One plate between a strain wave reducer and its motor must carry the front of the motor shaft and keep grease out of the winding. Take z 0 at the rear of the reducer's rigid brim, plus toward the motor.

- Reducer: brim bore 88 H7, 3 mm deep, outside 110; twelve M4 screws pass on a 102 mm circle, first at 15°. Its flexing diaphragm lies at z -3, with a wall of 61 mm bore ahead of it. An O-ring 92x1, in a groove in the brim's rear face, seals against the plate.
- Shaft: bearing 30x42x7 from z -4.5, seal 40x47x4 from z -10. The shaft's 40 mm head ends at z -6.5. Thrust is 165 N either way.
- Motor: the winding, 57 to 81 mm across, starts at z 2.5, the 54 mm rotor at z 7 and the stack at z 7.5. The motor's cup, 85 mm bore, starts at z 4 and must be centred.

Grease, up to 100 °C. 2,000 a year.

The bearing has to sit deep inside the reducer while the winding presses in from behind, so the plate is a hub with a ring-shaped pocket round it. It is turned from 6061 bar; the pocket is milled and the holes are drilled.

The nose is 59.6 mm across and the step behind it ends at z -2.3, which leaves 0.7 mm to the flexing wall and diaphragm. A pilot of 87.97 mm centres the plate in the brim, and a 4 mm flange is clamped by the M4 screws.

The bearing is bonded into a 42.02 mm seat, between a 1.5 mm shoulder and a snap ring groove, so thrust is held both ways. The seal sits in front.

The pocket, 55 to 82 mm across, gives the winding 1 mm at floor and hub and 0.5 mm at the rim. Its floor is still 3.8 mm thick. The rim, 1.5 mm thick and 3 mm high, centres the cup.

The model, in CadQuery:

```python
"""Front plate 25. The locating bearing is bonded between a shoulder and a snap ring, which take the wave generator's thrust both ways.
The winding's front end lies in a pocket between the bearing's hub and the rim that centres the motor housing.
The rear of the reducer's brim, z 0 in the brief, lies at z = -27 here."""

import cadquery as cq

SLIP = 0.03
SEAT_BOND = 0.02
LEAD_IN = 0.5
LIP = 3
RING_PLAY = 0.05
SEAL_WIDTH = 4
SNAP_ROOM = 3.5
HAT_SUNK = 3
HAT_ROOM = 0.7
ROTOR_OVERHANG = 0.5
ROTOR_ROOM, STACK_ROOM = 1, 0.5  # from the front plate's hub to the rotor, and from its rim to the stack

out, neck, band = 71, 110, 6
gear_length, gear_bolts, gear_count, flange = 34, 102, 12, 4
gear_clearance = 4.5
hat, brim = 61, 88
stator, rotor, winding = 85, 54, 5
seal, seal_sunk = 47, 10
front_seat, bearing_width = 42, 7
groove, ring = 43.2, 1.5  # type SB

# Stations along the axis, from the output to the cap
gear_face = -out + band + LIP + 1
gear_back = gear_face + gear_length
seal_at = gear_back - seal_sunk
bearing_at = seal_at + SEAL_WIDTH + 1.5
bearing_back = bearing_at + bearing_width
plate_back = bearing_back + SNAP_ROOM
stack_at = plate_back + ROTOR_ROOM + ROTOR_OVERHANG
pilot_end, pocket_at = stack_at - STACK_ROOM, stack_at - winding - 1
pocket_hub, pocket = rotor + 1, stator - 3


def stepped(start, outside, inside, edge):
    """Half section of a turned piece from z = start: steps of (diameter, z where it ends), with the corners chamfered."""

    def corners(steps):
        begins = [start, *(end for _, end in steps)]
        return [cq.Vector(d / 2, z) for (d, end), begin in zip(steps, begins) for z in (begin, end)]

    outline, points = corners(outside) + corners(inside)[::-1], []
    for before, corner, after in zip(outline[-1:] + outline, outline, outline[1:] + outline[:1]):
        back, on = before - corner, after - corner
        cut = min(edge, round(0.4 * min(back.Length, on.Length), 1))
        if cut and on.cross(back).z > 0:
            points += [corner + back.normalized() * cut, corner + on.normalized() * cut]
        else:
            points.append(corner)
    return cq.Workplane("XZ").polyline(points).close()


def front_plate_blank():
    """As turned, before its grooves. It is centred in the H7 bore of the SHG reducer's rigid brim, and stands clear of the flexspline's wall and diaphragm."""
    section = stepped(
        seal_at,
        [(hat - 2 * HAT_ROOM, gear_back - HAT_SUNK + HAT_ROOM), (brim - SLIP, gear_back),
         (neck, gear_back + flange), (stator - SLIP, pilot_end)],
        [(seal, seal_at + SEAL_WIDTH), (front_seat - 3, bearing_at), (front_seat + SEAT_BOND, plate_back), (pocket, pilot_end)],
        LEAD_IN,
    )
    return section.revolve(360, (0, 0, 0), (0, 1, 0))


snap_groove = cq.Workplane("XY", origin=(0, 0, bearing_back)).circle(groove / 2).extrude(ring + RING_PLAY)
winding_pocket = (
    cq.Workplane("XY", origin=(0, 0, pocket_at))
    .circle(pocket / 2)
    .circle(pocket_hub / 2)
    .extrude(plate_back - pocket_at)
)
gear_screws = (
    cq.Workplane("XY", origin=(0, 0, gear_back))
    .polarArray(gear_bolts / 2, 180 / gear_count, 360, gear_count)
    .circle(gear_clearance / 2)
    .extrude(flange)
)

result = front_plate_blank().cut(snap_groove).cut(winding_pocket).cut(gear_screws)
```
